Where a sliding valve shaft leaves the damper of a prosthetic knee, something has to hold the seal in and guide the shaft. Depths are from the block's top face.

- Hole: M9 x 0.5 thread to 3.5 mm, a narrow shoulder at 4.3 mm, a lead-in cone from 8.1 to 7.4 mm across that ends at 4.9 mm, then a 7.4 mm bore with its floor at 6.9 mm.
- Seal: O-ring 4.7 x 1.5, NBR 90 Shore, lying on that floor. It needs 1.9 mm of height.
- Shaft: 4.97 mm, hardened stainless. It slides 3 mm each way by finger. Its end is 1 mm above the face in the middle place and 2 mm below it when pushed down.
- Oil pressure under the seal: up to 275 bar.
- Above the face there is a recess 9.5 mm across and 5.5 mm deep.
- It must be possible to fit and tighten it with the shaft in place.
- Sweat and dust reach it. Quantity: 800 a year.

The shaft slides in this part, so it is turned from phosphor bronze, which runs well against hardened steel.

At 275 bar the seal pushes up on the ring between 7.4 and 5 mm: 23.4 mm² × 27.5 MPa = 640 N. The M9 thread carries that easily. The bore is 5 mm, only 0.015 mm a side round the shaft, so the O-ring can't be forced out through the gap.

A 7.34 mm nose enters the seal's bore and ends 5 mm below the face, which leaves exactly 1.9 mm for the ring. The gland tightens on the shoulder, so the ring's room doesn't depend on how hard it is turned.

The thread alone would be too short to house a key, so the gland stands 2 mm above the face, inside the recess. A 6 mm hexagon socket, 3 mm deep, surrounds the bore. With the shaft pushed down, its end lies 1 mm below the socket's floor, and an ordinary key goes in.

The part in CadQuery (millimetres):

```python
"""Spool gland. z points up, out of the block, whose top face is at z = 81.5."""

import math
import cadquery as cq

BLOCK_Z = 81.5
SPOOL_END_D = 5
GLAND_THREAD = (9, 0.5, 3.5)
GLAND_ROOM = (7.4, 74.6, 76.5)
GLAND_TOP = 83.5


def socket(flats, top, depth):
    """A broached hexagon socket with its pilot hole."""
    plane = cq.Workplane("XY", origin=(0, 0, top))
    pilot = plane.circle(flats / 2).extrude(-(depth + 0.5))
    return plane.polygon(6, flats / math.cos(math.pi / 6)).extrude(-depth).union(pilot)


def core_depth(tap, pitch):
    return tap + 1.6 * pitch


def socket_screw(profile, drive):
    section = [(0, profile[0][1]), *profile, (0, profile[-1][1])]
    screw = cq.Workplane("XZ").polyline(section).close().revolve(360, (0, 0), (0, 1))
    return screw.cut(socket(*drive))


GLAND_SEAT, GLAND_START = BLOCK_Z - core_depth(GLAND_THREAD[2], GLAND_THREAD[1]), BLOCK_Z - GLAND_THREAD[2] + 1.5 * GLAND_THREAD[1]
GLAND_PROFILE = [(GLAND_ROOM[0] / 2 - 0.03, GLAND_ROOM[2]), (GLAND_ROOM[0] / 2 - 0.03, GLAND_SEAT), (GLAND_THREAD[0] / 2 - 0.3, GLAND_SEAT), (GLAND_THREAD[0] / 2 - 0.3, GLAND_START - 0.3), (GLAND_THREAD[0] / 2, GLAND_START),
                 (GLAND_THREAD[0] / 2, GLAND_TOP - 0.3), (GLAND_THREAD[0] / 2 - 0.3, GLAND_TOP)]
GLAND_SOCKET = (6, GLAND_TOP, 3)

# tight on its shoulder
gland = socket_screw(GLAND_PROFILE, GLAND_SOCKET).cut(
    cq.Workplane("XY", origin=(0, 0, GLAND_TOP)).circle(SPOOL_END_D / 2).extrude(GLAND_ROOM[2] - GLAND_TOP)
)

result = gland
```
